Inside a furnace, a sheet-steel air tunnel passes through a brick collar behind the door. A barrier above the tunnel must keep the fan's air from blowing at the door, and fingers from the fan, whose impeller begins 164 behind the barrier, and from the live heating coils, which begin 85 behind it, beside the tunnel and 25 below its roof's upper face.

Datum: the middle of the tunnel roof's upper face.
- The roof is 618 wide over its edges, which are folded down 20 with an outer radius of 4. The barrier is fixed to it.
- The collar's side faces are at ±339, its upper face is 64 above the roof.
- Heated to 850 °C, the tunnel grows 5 to each side and 11 upward; the bricks hardly move. Nothing may touch.
- Separate strips close the sides from 20 below the roof's face downward, out to ±330.
- Hot air at 850 °C, with many heating cycles.
- 60 a year.

Growth settles the outline. The plate is 660 wide and reaches 50 above the roof, so cold it clears the bricks by 9 at each side and 14 above. At 850 °C about 4 and 3 are left: the gap closes as the furnace heats, but does not shut.

The lower edge straddles the roof. A notch 618 wide and 20 deep, with corners of radius 4, follows the folded edges, and a leg 21 wide comes down on each side to meet the side strips at ±330. That closes the corners without another piece.

It is stainless 310, which stands hot air at 850 °C, and 2 thick. A flat laser-cut blank is enough, since it only stops air and fingers. Cold, a finger passes through the gap of 14 above it, but does not reach the impeller: ISO 13857 asks for 120 behind such a slot, and there are 164. The coils begin 85 behind the gap and 50 + 25 = 75 below it, so they are √(85² + 75²) = 113 away; the test finger of IEC 60529, for live parts, is 80 long. It is 12 thick, and does not enter the gaps of 9 at the sides. It is stitch-welded, as a full seam would warp so narrow a plate.

CAD program (build123d, mm):

```python
"""Top baffle. It straddles the tunnel's roof, whose upper face is at y = 20; y points up."""

from build123d import *

BODY_H = 1040
BODY_Z0 = 630
BODY_ZM = BODY_Z0 + BODY_H / 2
COLLAR_W = 830
COLLAR_H = 864
COLLAR_B = 76
COLLAR_Z1 = BODY_ZM + COLLAR_H / 2
BOX_W, BOX_T = 610, 2
BOX_PLAY = 9
BOX_RISE = 14
BOX_Z1 = 1440
BOX_LAP = 20
RIM_W = COLLAR_W - 2 * (COLLAR_B + BOX_PLAY)
BAFFLE_X = RIM_W / 2
BAFFLE_Z0 = BOX_Z1 + BOX_T - BOX_LAP
BAFFLE_Z1 = COLLAR_Z1 - COLLAR_B - BOX_RISE

with BuildPart() as baffle:
    with BuildSketch():
        Rectangle(2 * BAFFLE_X, BAFFLE_Z1 - BAFFLE_Z0, align=(Align.CENTER, Align.MIN))
        RectangleRounded(BOX_W + 4 * BOX_T, 2 * BOX_LAP, 2 * BOX_T, mode=Mode.SUBTRACT)
    extrude(amount=BOX_T)

result = baffle.part
```
